This is the backbone of a toy quadcopter. Datum: floor under the centre, z up, nose to -y, in mm.
- Four motors, 7 across, z 4.5 to 20.5, two 0.6 wires each, at (0, ±43.5) and (±40, 0).
- Propeller blades 38 across turn at z 22 to 26 and need side guards.
- Landing on one motor's base: 3.5 N up, 2.8 N sideways.
- A rubber foot hooks onto each motor mount at z 5.9.
- Foam wing: 40.6 bores, to be stretched 0.9; rests at z 21, top at 26.
- Canopy on the wing, 34 wide, top at z 30: the front and rear guards rise flush with its back and locate its ends.
- Circuit board 21 x 41, underside z 24.2; 1.4 screws from below at (±8.4, -12.6) and (±5.5, 14.6); locating holes 1.4 at (5, -18.5) and (-5, 18.5).
- Aerial wire, 0.8 across: down from the board at (8.4, 11.3), then out under the wing, centred at z 20.55, 30° from +x toward +y.
- Battery pack stops at z 15.5; its side hooks catch edges 21.6 apart at z 21.
- 200,000 a year.

One piece has to hold four motors, guard four propellers and carry the board, so I mould it in polypropylene, parted at z 18 under the guards.

The guards are rings of 40 mm bore, 1 mm clear of the blade tips, with walls 0.85 mm thick at the foot. Outside they measure 41.5 mm at the top, which stretches the wing's bores as asked.

A single arm reaches each motor, 4 mm wide and 5.5 mm deep. It is hollow, with 0.7 mm ribs that zigzag against twist, and a groove below takes the wires. A landing bends it with 3.5 x 19.6 = 69 N mm at the end of the hollow, about 8 MPa; the drag adds 5 to 6 MPa.

Three bands 0.09 mm under size grip each can below a lip, and two legs end in barbs for the foot. Towers and two pins carry the board. The pod's side walls end at z 21, where the pack's hooks catch.

The part in build123d (millimetres):

```python
"""Frame."""

import math
from build123d import *

ROTOR_X, ROTOR_Y = 40, 43.5
ROTORS = {
    "front": dict(at=(0, -ROTOR_Y), arm=90, hand=-1, blade=6),
    "right": dict(at=(ROTOR_X, 0), arm=180, hand=1, blade=-35),
    "rear": dict(at=(0, ROTOR_Y), arm=270, hand=-1, blade=-32),
    "left": dict(at=(-ROTOR_X, 0), arm=0, hand=1, blade=15),
}
AXES = [r["at"] for r in ROTORS.values()]
Z_MOTOR = 4.5
Z_ARM = 15.5
Z_FRAME = 18
Z_ROOF = 21
Z_END_WALL = 23
Z_BOARD = 24.2
Z_DECK = 26
Z_HUMP = 30
DRAFT, FOAM_DRAFT = 0.7, 2
LEAD_IN, EASE, ROOT_R = 0.3, 0.15, 0.3  # a lead-in's depth, and its width in thin walls; root radius
PLAY, ROOM = 0.1, 0.2  # a side: close, and free
HUMP_FLAT, HUMP_R, HUMP_L = 23.6, 5.4, 70
CANOPY_SQUEEZE = 0.25
WALL, BEAM = 0.8, 1
DUCT_D, RING_WALL = 40, 0.85
PIP_W, PIP_H, PIP_RISE, DIMPLE_D, DIMPLE_DEPTH, Z_DIMPLE = 2.2, 1, 0.25, 1, 0.2, 23
ARM_W = 4
ARM_H, ARM_CROWN, CHANNEL_W, GROOVE_H = 3, 1, ARM_W - 2 * WALL, 1.2
Z_CHANNEL, Z_GROOVE = Z_FRAME + ARM_H - ARM_CROWN, Z_ARM + GROOVE_H
LATTICE_FROM, LATTICE_RIBS, LATTICE_T = 5.2, 6, 0.7  # ribs that zigzag in each arm against twist
LATTICE_TO = LATTICE_FROM + LATTICE_RIBS * CHANNEL_W
NIBS, NIB_D = (1, 2, 4, 5), 1.2  # the lattice's knees that carry a nib for the wires
SOCKET_D = 8.5
SOCKET_BAND, SOCKET_GRIP, LIP_T, LIP_HOLE = 1.4, 0.09, 0.8, 3
LEG_W, LEG_DRAFT, BARB, BARB_L = 3.2, 3, 0.45, 1.2
TRAY_W, TRAY_L, SPAR_Y, BRACE_X, GUSSET_SLOPE = 21.6, 41.9, 5, 5.5, 4
SPINE_T, SPINE_HUB, SPRUE_D = 1.2, 4, 2.4  # the spine leads the melt to both spars; the sprue is drilled out of its hub
ARM_L = ROTOR_Y - TRAY_L / 2
WALL_X, WALL_Y, RING_R = (TRAY_W + BEAM) / 2, (TRAY_L + WALL) / 2, (DUCT_D + RING_WALL) / 2
FORK_Y = (ARM_W - WALL) / 2
FORK_X = ROTOR_X - math.sqrt(RING_R**2 - FORK_Y**2)
TOWER_D, TOWER_BORE, TOWER_TOP = 4.6, 3.2, 0.9
TOWER_X, TOWER_Y, CONTACT_Y = 8.4, -12.6, 14.6  # the rear towers flank the cell's socket, so the pack can't bend the board
TOWERS = [(side * x, y) for x, y in ((TOWER_X, TOWER_Y), (BRACE_X, CONTACT_Y)) for side in (1, -1)]
PIN_X = 5
PIN_Y = 18.5
PIN_D = 1.2
POST_D = 2.2
PIN_H = 1.3
PINS = [(PIN_X, -PIN_Y), (-PIN_X, PIN_Y)]
CLEAR_D = 1.7
CAN_D = 7
CAN_L = 16
Z_SHOULDER = Z_MOTOR + CAN_L
Z_LIP = Z_SHOULDER + LIP_T
Z_LEG = Z_MOTOR + ROOM
Z_BARB = Z_LEG + BARB_L
AERIAL_AT = (8.4, 11.3)
AERIAL_D = 0.8
AERIAL_L = 31
AERIAL_HEADING = 30
UP = (Align.CENTER, Align.CENTER, Align.MIN)
DOWN = (Align.CENTER, Align.CENTER, Align.MAX)


def lean(height, angle=DRAFT):
    return height * math.tan(math.radians(angle))


def level(z):
    return Plane.XY.offset(z)


def at_rotor(name, z=0):
    """On the rotor's axis, with x along its arm toward the pod."""
    return Location((*ROTORS[name]["at"], z), ROTORS[name]["arm"])


def turned(points):
    """A body of revolution about z through (radius, z)."""
    with BuildPart() as body:
        with BuildSketch(Plane.XZ):
            Polygon(*points, align=None)
        revolve(axis=Axis.Z)
    return body.part


def arch(width, down, up, length, start=0, flared=False):
    """A bar along x, round on top and drafted away from z = 0; a flared one widens all the way down."""
    spring, half = up - width / 2, width / 2
    top, foot = half - lean(spring), half + lean(down if flared else -down)
    waist = [] if flared else [(half, 0)]
    with BuildPart() as bar:
        with BuildSketch(Plane.YZ.offset(start)):
            with BuildLine():
                side = [(top, spring), *waist, (foot, -down)]
                Polyline(*side, *[(-y, z) for y, z in side[::-1]])
                ThreePointArc((top, spring), (0, spring + top), (-top, spring))
            make_face()
        extrude(amount=length - start)
    return bar.part


def hump(wall=0):
    """The pod's back, or the room under a shell of this wall."""
    with BuildPart() as body:
        with BuildSketch(Plane.XZ):
            with Locations((0, Z_HUMP - HUMP_R)):
                SlotCenterToCenter(HUMP_FLAT, 2 * (HUMP_R - wall))
        extrude(amount=HUMP_L / 2, both=True)
        split(bisect_by=level(Z_DECK - CANOPY_SQUEEZE))
    return body.part


def rib(a, b, thick=WALL, to=Z_ROOF):
    """A wall from a to b, drafted away from the frame's parting, up or down to this height."""
    a, b = Vector(a), Vector(b)
    with BuildPart() as wall:
        with BuildSketch(level(Z_FRAME)):
            with Locations((a + b) / 2):
                Rectangle((b - a).length, thick, rotation=math.degrees(math.atan2(b.Y - a.Y, b.X - a.X)))
        extrude(amount=to - Z_FRAME, taper=DRAFT)
    return wall.part


def duct_rings():
    """Four rings, flush with the deck and the canopy."""
    inner, outer, top = DUCT_D / 2, DUCT_D / 2 + RING_WALL, Z_HUMP + 1
    rise = lean(top - Z_FRAME)
    with BuildPart() as skyline:
        with Locations((0, 0, Z_DECK)):
            Box(4 * ROTOR_X, 4 * ROTOR_Y, Z_DECK, align=DOWN)
        add(hump())
    with BuildPart() as rings:
        with Locations(*AXES):
            add(turned([(inner, Z_FRAME), (outer, Z_FRAME), (outer - rise, top), (inner + rise, top)]))
        add(skyline.part, mode=Mode.INTERSECT)
        # a pip at the nose, a dimple in the rear wall of the other three
        with BuildSketch(level(Z_DECK)):
            with Locations((0, -ROTOR_Y - inner - PIP_RISE)):
                Ellipse(PIP_W / 2, 1.6 * PIP_RISE)
        extrude(amount=-PIP_H)
        with Locations(*[(x, y + inner, Z_DIMPLE) for x, y in AXES[1:]]):
            Cylinder(DIMPLE_D / 2, 2 * DIMPLE_DEPTH, rotation=(90, 0, 0), mode=Mode.SUBTRACT)
    return rings.part


def socket_r(z):
    return SOCKET_D / 2 + lean(Z_LIP - z)


def leg_slab(width, z0, z1):
    """A slab across the socket, of this width at the tips of its legs."""
    with BuildPart() as slab:
        with BuildSketch(Plane.XZ):
            Polygon(*[(side * (width / 2 + lean(z - Z_LEG, LEG_DRAFT)), z) for side, z in ((-1, z0), (1, z0), (1, z1), (-1, z1))], align=None)
        extrude(amount=SOCKET_D, both=True)
    return slab.part


def motor_cup():
    """A cup round the can's top, and two legs whose barbs take the foot."""
    cup = [(socket_r(Z_LIP - LEAD_IN), Z_LIP - LEAD_IN), (SOCKET_D / 2 - LEAD_IN, Z_LIP), (0, Z_LIP)]
    shank = socket_r(Z_BARB)
    with BuildPart() as socket:
        add(turned([(0, Z_LEG), (shank - PLAY, Z_LEG), (shank + BARB - lean(LEAD_IN, 5), Z_BARB - LEAD_IN), (shank + BARB, Z_BARB), (shank, Z_BARB), (socket_r(Z_ARM), Z_ARM), (0, Z_ARM)]))
        add(leg_slab(LEG_W, Z_LEG, Z_ARM), mode=Mode.INTERSECT)
        add(turned([(0, Z_ARM), (socket_r(Z_ARM), Z_ARM), *cup]))
    return socket.part


def motor_seat():
    """Three bands grip the can: at the tips of the legs, at the cup's mouth and under its lip. The reliefs strip off their core."""
    grip, relief = (CAN_D - SOCKET_GRIP) / 2, (CAN_D + SOCKET_GRIP) / 2
    bands = [Z_LEG + LEAD_IN, Z_ARM + LEAD_IN, Z_SHOULDER - SOCKET_BAND]
    side = [(CAN_D / 2 + EASE, Z_LEG)]
    for z, following in zip(bands, bands[1:] + [None]):
        side += [(grip + lean(SOCKET_BAND), z), (grip, z + SOCKET_BAND)]
        if following:
            low, high = z + SOCKET_BAND + LEAD_IN, following - LEAD_IN
            side += [(relief + lean(high - low), low), (relief, high)]
    return turned([(0, Z_LEG), *side, (LIP_HOLE / 2, Z_SHOULDER), (LIP_HOLE / 2, Z_LIP), (0, Z_LIP)])


def channel_end(name):
    return ARM_L + ROOM if ROTORS[name]["at"][0] == 0 else ROTOR_X - TRAY_W / 2 + ROOM


def lattice_pockets():
    """The hollows between the ribs that zigzag along an arm, above its wires."""
    with BuildPart() as pockets:
        with Locations((0, 0, Z_GROOVE)):
            add(arch(CHANNEL_W - PLAY, 0, Z_CHANNEL - Z_GROOVE, LATTICE_TO, LATTICE_FROM, flared=True))
        for k in range(LATTICE_RIBS):
            with BuildSketch(level(Z_GROOVE)):
                with Locations((LATTICE_FROM + (k + 0.5) * CHANNEL_W, 0)):
                    Rectangle(2 * CHANNEL_W, LATTICE_T, rotation=45 * (-1) ** k)
            extrude(amount=Z_CHANNEL - Z_GROOVE + 1, taper=-DRAFT, mode=Mode.SUBTRACT)
    return pockets.part


def wire_channel(name):
    """A straight groove, open below, from the socket into the pod. The wires are pressed up between two pairs of nibs."""
    start = socket_r(Z_ARM) + PLAY
    with BuildPart() as channel:
        with BuildSketch(Plane.YZ.offset(start)):
            with Locations((0, Z_ARM)):
                Trapezoid(CHANNEL_W, GROOVE_H, 90 - DRAFT, align=(Align.CENTER, Align.MIN))
        extrude(amount=channel_end(name) - start)
        with Locations(*[(LATTICE_FROM + k * CHANNEL_W, -CHANNEL_W / 2 * (-1) ** k) for k in NIBS]):
            add(turned([(0, Z_ARM), (NIB_D / 2 - LEAD_IN, Z_ARM), (NIB_D / 2, Z_ARM + LEAD_IN), (NIB_D / 2, Z_GROOVE), (0, Z_GROOVE)]), mode=Mode.SUBTRACT)
    return at_rotor(name) * channel.part


def pod_walls():
    """From, to, thickness and top of the pod's four walls with their braces, and of two spars that fork out of the side arms."""
    def to_ring(x):
        return ROTOR_Y - math.sqrt(RING_R**2 - x**2)

    walls = []
    for s in (1, -1):
        walls += [((s * WALL_X, -to_ring(WALL_X)), (s * WALL_X, to_ring(WALL_X)), BEAM, Z_ROOF)]
        walls += [((-WALL_X, s * y), (WALL_X, s * y), WALL, top) for y, top in ((WALL_Y, Z_END_WALL), (SPAR_Y, Z_ROOF))]
        walls += [((x, s * WALL_Y), (x, s * to_ring(x)), thick, Z_END_WALL) for x, thick in ((-BRACE_X, WALL), (0, ARM_W - WALL), (BRACE_X, WALL))]
        walls += [((s * FORK_X, t * FORK_Y), (s * WALL_X, t * SPAR_Y), BEAM, Z_ROOF) for t in (1, -1)]
    return walls


def ties():
    """From ring to ring."""
    steps = [(Vector(a), Vector(b), (Vector(b) - Vector(a)).normalized() * RING_R) for a, b in zip(AXES, AXES[1:] + AXES[:1])]
    return [rib(a + step, b - step) for a, b, step in steps]


def ring_gusset(half):
    """The duct's wall, drawn down to the arm's depth on both sides of its root."""
    inner, outer, slim = DUCT_D / 2, DUCT_D / 2 + RING_WALL, lean(Z_FRAME - Z_ARM)
    with BuildPart() as web:
        with BuildSketch(Plane.YZ):
            Polygon((-half, Z_ARM), (half, Z_ARM), (half + GUSSET_SLOPE, Z_FRAME), (-half - GUSSET_SLOPE, Z_FRAME), align=None)
        extrude(amount=ARM_L)
        add(turned([(inner + slim, Z_ARM), (outer - slim, Z_ARM), (outer, Z_FRAME), (inner, Z_FRAME)]), mode=Mode.INTERSECT)
    return web.part


tower = TOWER_D / 2
with BuildPart() as frame:
    add(duct_rings())
    # the wing lies on the ties and forks, and the pack against the walls' lower edges
    add([*ties(), rib((0, -SPAR_Y), (0, SPAR_Y), SPINE_T), *[rib(*wall) for wall in pod_walls()]])
    fillet([e for e in frame.edges(Select.NEW) if e.bounding_box().size.Z > ARM_H - ROOM], ROOT_R)
    add([rib(a, b, thick, Z_ARM) for a, b, thick, _ in pod_walls()])
    with Locations((0, 0, Z_FRAME)):
        Cone(SPINE_HUB / 2, SPINE_HUB / 2 - lean(Z_ROOF - Z_FRAME), Z_ROOF - Z_FRAME, align=UP)
        Cylinder(SPRUE_D / 2, Z_ROOF - Z_FRAME, align=UP, mode=Mode.SUBTRACT)
    add([at_rotor(name) * motor_cup() for name in ROTORS])
    add([at_rotor(name, Z_FRAME) * arch(ARM_W, Z_FRAME - Z_ARM, ARM_H, ARM_L - ROOM if x == 0 else RING_R) for name, (x, _) in zip(ROTORS, AXES)])
    # gussets lead each arm's root into its ring
    add([at_rotor(name) * ring_gusset(WALL_X + BEAM if x == 0 else ARM_W - WALL) for name, (x, _) in zip(ROTORS, AXES)])
    # towers that the board lies on: the front pair on the side walls, the rear pair on webs from spar to end wall
    add([rib((s * WALL_X, TOWER_Y), (s * TOWER_X, TOWER_Y), TOWER_BORE) for s in (1, -1)])
    add([rib((s * BRACE_X, SPAR_Y), (s * BRACE_X, WALL_Y), WALL, Z_END_WALL) for s in (1, -1)])
    head = Z_BOARD - TOWER_TOP
    with Locations(*TOWERS):
        add(turned([(0, Z_FRAME), (tower, Z_FRAME), (tower - lean(Z_BOARD - Z_FRAME), Z_BOARD), (0, Z_BOARD)]))
        add(turned([(0, Z_FRAME), (TOWER_BORE / 2, Z_FRAME), (TOWER_BORE / 2 - lean(head - Z_FRAME), head), (CLEAR_D / 2, head), (CLEAR_D / 2, Z_BOARD), (0, Z_BOARD)]), mode=Mode.SUBTRACT)
    # posts and pins that locate the board
    tip, pin = Z_BOARD + PIN_H, PIN_D / 2
    add(rib((PIN_X, -WALL_Y), (PIN_X, -PIN_Y), WALL, Z_END_WALL))
    with Locations(*PINS):
        add(turned([(0, Z_FRAME), (POST_D / 2 + lean(Z_BOARD - Z_FRAME), Z_FRAME), (POST_D / 2, Z_BOARD), (pin, Z_BOARD), (pin, tip - LEAD_IN), (pin - EASE, tip), (0, tip)]))
    # motor seats, wire channels, and notches for the aerial
    with Locations(*AXES):
        add(motor_seat(), mode=Mode.SUBTRACT)
    add([wire_channel(name) for name in ROTORS], mode=Mode.SUBTRACT)
    add([at_rotor(name) * lattice_pockets() for name in ROTORS], mode=Mode.SUBTRACT)
    with BuildSketch(level(Z_ROOF - AERIAL_D - PLAY)):
        with Locations(Location(AERIAL_AT, AERIAL_HEADING)):
            Rectangle(AERIAL_L, AERIAL_D + 2 * PLAY, align=(Align.MIN, Align.CENTER))
    extrude(amount=AERIAL_D + PLAY, taper=-FOAM_DRAFT, mode=Mode.SUBTRACT)

result = frame.part
```
